A sprung blast head slides on two rods in front of an upright plate. This part ties the rods' upper ends to the plate and takes the springs' thrust.

Datum: the plate's front face, its centre line, and the level where the springs' upper ends rest.
- Rods: 12 mm, 18 mm in front of the plate, 26 mm to each side. They run on 45 mm above the springs' level.
- Springs round the rods: 31 mm outside; they must not wander. Together they push up with 176 to 348 N.
- Plate: 6.6 mm holes, 9 mm to each side, 5 mm above the springs' level. Screws come from behind.
- Guide sleeves, 24 mm across, rise on the rods to 4 mm below the springs' level.
- A nozzle holder passes 40 mm in front of the plate.
- At assembly the part is pushed down the rods against the springs.

60 a year, outdoors.

The springs push up 18 mm in front of the plate, so at most 348 N × 18 mm = 6.3 N·m tries to tip the bar. It bears on the plate over its full height of 14 mm. The two M6 screws, 7 mm from the edge it would tip about, take some 450 N each, which is little for M6.

The bar is milled from 6061-T6: 88 mm wide and 36 mm deep, which stays 4 mm clear of the passing holder. Its front corners are rounded to 12 mm.

Two 12 mm bores fit the rods, and their chamfered lower mouths help the bar over the rod ends. As the springs are pressed down, the rods guide the bar until its screws go in. Round each bore a seat 32 mm across and 2 mm deep keeps the spring centred. The bar's underside then lies 2 mm below the springs' level, still 2 mm above the highest sleeve.

The model, in build123d:

```python
"""Rod bar. X points to the rear and Z up. The plate's front face is at X = -626, its centre line at Y = 0; Z = 0 is the bar's underside, and the springs rest at Z = 2."""

import math
from build123d import *

LEAD = 0.5  # lead-in chamfer
PITCH = {3: 0.5, 4: 0.7, 5: 0.8, 6: 1, 8: 1.25, 12: 1.5, 16: 1.5, 25: 1.5}
DRILL_POINT = 140
HEAD_X = -614
HEAD_T = 12
ROD_X = -644
ROD_Y = 26
ROD_D = 12
ROD_BAR_Z = 430
ROD_BAR_T = 14
ROD_BAR_PITCH = 18
SPRING_D = 31
SPRING_SEAT_D, SPRING_SEAT = SPRING_D + 1, 2  # in the rod bar
UP = (0, 0, 1)
DOWN = (0, 0, -1)
REAR = (1, 0, 0)
RIGHT = (0, 1, 0)
SIDES = (-1, 1)


def at(point, out=UP, across=None):
    """A place whose Z points along out."""
    return Plane(point, across or (RIGHT if abs(out[0]) > 0.9 else REAR), out).location


def outline(points, plane=Plane.XY):
    """A face through corners (u, v) or (u, v, radius)."""
    face = Face(Wire.make_polygon([(*p[:2], 0) for p in points]))
    for u, v, radius in (p for p in points if len(p) > 2):
        face = face.fillet_2d(radius, [face.vertices().sort_by_distance((u, v, 0))[0]])
    return plane * (face if face.normal_at().Z > 0 else -face)


def half_section(*points):
    """The half section of a turned piece, from corners (diameter, z) or (diameter, z, chamfer)."""
    corners, cut = [Vector(p[0] / 2, p[1]) for p in points], []
    for k, (point, corner) in enumerate(zip(points, corners)):
        sides = (corners[k - 1], corners[(k + 1) % len(corners)])
        cut += [corner + (s - corner).normalized() * point[2] for s in sides] if len(point) > 2 else [corner]
    return outline([(c.X, c.Y) for c in cut], Plane.XZ)


def sink(places, *points):
    """Cuts a turned hollow at each place."""
    with Locations(*places):
        add(Solid.revolve(half_section(*points), 360, Axis.Z), mode=Mode.SUBTRACT)


def drilled(places, d, depth, lead=0.0):
    mouth = [(d + 2 * lead, 0), (d, -lead)] if lead else [(d, 0)]
    sink(places, (0, 0), *mouth, (d, -depth), (0, -depth))


def tapped(places, d, depth, pitch=None):
    """Blind tapped holes, drilled three pitches deeper than the thread."""
    pitch = pitch or PITCH[d]
    core, floor = round(d - pitch + 0.01, 1), depth + 3 * pitch
    point = core / 2 / math.tan(math.radians(DRILL_POINT / 2))
    sink(places, (0, 0), (d, 0), (d, -depth), (core, -depth), (core, -floor), (0, -floor - point))


HEAD_FRONT = HEAD_X - HEAD_T
ROD_BAR_SCREWS = [(s * ROD_BAR_PITCH / 2, ROD_BAR_Z + ROD_BAR_T / 2) for s in SIDES]

half, front = ROD_Y + HEAD_FRONT - ROD_X, 2 * ROD_X - HEAD_FRONT
with BuildPart() as bar:
    extrude(outline([(front, -half, 12), (HEAD_FRONT, -half), (HEAD_FRONT, half), (front, half, 12)]), ROD_BAR_T)
    drilled([at((ROD_X, s * ROD_Y, 0), DOWN) for s in SIDES], SPRING_SEAT_D, SPRING_SEAT)
    drilled([at((ROD_X, s * ROD_Y, SPRING_SEAT), DOWN) for s in SIDES], ROD_D, ROD_BAR_T, LEAD)
    tapped([at((HEAD_FRONT, y, ROD_BAR_T / 2), REAR) for y, _ in ROD_BAR_SCREWS], 6, 15)

result = bar.part
```
